A drone that cruises at up to 20 m/s needs a pitch control surface behind its tailplane, between two fins that leave 688 mm, swinging 20 degrees each way; 24 are made a year. The tailplane is 8 mm thick, and four pinned hinge points lie on its mid-height at x = ±121 and ±326 mm, each with a 2.5 mm barrel, 10 mm long, that enters the surface's front face, 1.5 mm behind the pin. A control horn at x = 107 mm sits on the underside with two 3 mm pegs, 3 mm long, 5 and 14 mm behind the front face, and brings up to 14.5 N, while the air load to design for is a full pressure of 245 Pa.

It is a long, thin, lightly loaded blade, so it is sawn from tapered spruce stock. At 680 x 45 mm, full pressure gives 7.5 N, and the horn's 14.5 N goes mainly into the hinge point 14 mm beside it. The length leaves 4 mm at each fin.

The front is 6.5 mm thick, enough wood round a 2.6 mm hinge hole, and the blade tapers to 1.2 mm at the rear. The underside is flat, which gives the horn a level seat and lets the piece lie flat for drilling. The hinge holes stand 3.5 mm above it and are 10.5 mm deep, so the barrels do not bottom on glue.

The upper front edge is bevelled by 1 mm. Turned by 20 degrees, neither front corner reaches the pin's line, so the surface cannot touch the tailplane.

Two holes of 3.2 mm, 3.5 mm deep, take the horn's pegs. The rear corners are rounded to 10 mm on the router.

The model, in build123d:

```python
"""Elevator."""

from build123d import *

GLUE = 0.1
ELEVATOR_HALF, ELEVATOR_CHORD, ELEVATOR_T, ELEVATOR_CORNER = 340, 45, 6.5, 10
ELEVATOR_HINGES = (-326, -121, 121, 326)
HINGE_D = 2.5
HINGE_DEEP = 10
HINGE_H = 3.5
ARM_T = 2.5
ARM_UP = 2
ARM_MID = ARM_UP + ARM_T / 2
ELEVATOR_SERVO = (104, 741)
HORN_PEGS, PEG_D, PEG = (5, 14), 3, 3
FLIP = Rot(180, 0, 0)
ELEVATOR_SECTION = [(0, 0), (ELEVATOR_CHORD, 0), (ELEVATOR_CHORD, 1.2), (8, ELEVATOR_T), (1, ELEVATOR_T), (0, ELEVATOR_T - 1)]
ELEVATOR_HORN_X = ELEVATOR_SERVO[0] + ARM_MID

with BuildPart() as elevator:
    with BuildSketch(Plane.YZ):
        Polygon(*ELEVATOR_SECTION, align=None)
    extrude(amount=ELEVATOR_HALF, both=True)
    fillet(elevator.edges().filter_by(Axis.Z).group_by(Axis.Y)[-1], ELEVATOR_CORNER)
    with Locations(Plane.XZ), Locations(*((x, HINGE_H) for x in ELEVATOR_HINGES)):
        Hole(HINGE_D / 2 + GLUE / 2, HINGE_DEEP + 0.5)
    with Locations(*(Pos(ELEVATOR_HORN_X, peg, 0) * FLIP for peg in HORN_PEGS)):
        Hole(PEG_D / 2 + GLUE, PEG + 0.5)

result = elevator.part
```
